Closes the lower end of a turning bearing hub and holds its seal. Datum: the hub's end face, with depth measured downward from it.

- Hub: 156 outside, bore 124.94. On a 141 circle it has six M6 threads from 0°, and three 8 mm pin holes at 30°, 150° and 270°.
- The bearing's inner ring begins 7 inside the hub.
- Seal: 95 × 115 × 12, on a shaft of 95. The shaft widens to 110 at depth 14.
- Under the cap lies an end-stop ring, 160 outside and 114 inside, with the same hole pattern. Screws and pins run from it through the cap into the hub.
- When the stop is hit, up to 1.3 kN m passes along the three pins.
- Grease inside, grinding dust outside. 60 a year.

The seal must run true to the shaft, so the cap centres itself in the hub's bore. A 124.9 spigot enters by 4 and stays 3 short of the bearing's inner ring.

The flange is 12 thick, exactly the seal's width. The 115 seat therefore ends at the spigot's floor, which has a 97 bore and stops the seal. It also leaves 2 to the shaft's wider part. Outside it is 160, like the ring below.

Between the seal's seat and the screw holes 9.7 mm of metal remain. Each pin carries 1.3 kN m / (3 × 70.5 mm) = 6.1 kN, or 64 MPa on 8 × 12 mm if the cap took it all.

It is turned from a slice of S355 tube, which wastes little. The screw holes are drilled 6.6. The pin holes are reamed together with hub and stop ring, so that all three pins share the blow.

CAD program (build123d, mm):

```python
"""Elbow cap."""

import math
from build123d import *

CLEAR = {4: 4.5, 5: 5.5, 6: 6.6, 8: 9, 10: 11, 12: 13.5, 16: 17.5}
SPIGOT_PLAY = 0.1
STOP_PIN = (8, 45)
ELBOW_BEARING = (80, 125, 29, 22)
ELBOW_HUB_D = 160
ELBOW_CAP_T = 12
ELBOW_CAP_CIRCLE = 141
ELBOW_SEAL = (95, 115, 12)


def sin(angle):
    return math.sin(math.radians(angle))


def cos(angle):
    return math.cos(math.radians(angle))


def ring(circle, count, start=0):
    return [(circle / 2 * cos(start + k * 360 / count), circle / 2 * sin(start + k * 360 / count)) for k in range(count)]


def broken(profile):
    """The (radius, z) points of a profile of (diameter, z) or (diameter, z, chamfer)."""
    corners, points = [Vector(p[0] / 2, p[1]) for p in profile], []
    for k, (corner, given) in enumerate(zip(corners, profile)):
        if len(given) > 2:
            points += [corner + (other - corner).normalized() * given[2] for other in (corners[k - 1], corners[(k + 1) % len(corners)])]
        else:
            points.append(corner)
    return [(p.X, p.Y) for p in points]


def section(profile):
    """The half section of a round piece, to be revolved about Z."""
    with BuildSketch(Plane.XZ) as half:
        Polygon(*broken(profile), align=None)
    return half.sketch


def on(z, points):
    return Locations(*[(x, y, z) for x, y in points])


def cap_profile(outside, t, bearing, seal):
    """A bearing cap: a spigot for the hub's bore, and the seal's seat from the outer face."""
    spigot = bearing[1] - SPIGOT_PLAY
    return [(seal[0] + 2, -4, 0.5), (spigot, -4, 0.5), (spigot, 0), (outside, 0, 0.5), (outside, t, 1), (seal[1], t, 1), (seal[1], t - seal[2]), (seal[0] + 2, t - seal[2])]


ELBOW_CAP = cap_profile(ELBOW_HUB_D, ELBOW_CAP_T, ELBOW_BEARING, ELBOW_SEAL)
STOP_PINS = ring(ELBOW_CAP_CIRCLE, 3, 30)  # as the cap and the stop ring lie, upside down

with BuildPart() as part:
    revolve(section(ELBOW_CAP), Axis.Z)
    with on(ELBOW_CAP_T, ring(ELBOW_CAP_CIRCLE, 6)):
        Hole(CLEAR[6] / 2)
    with on(ELBOW_CAP_T, STOP_PINS):
        Hole(STOP_PIN[0] / 2)

result = part.part
```
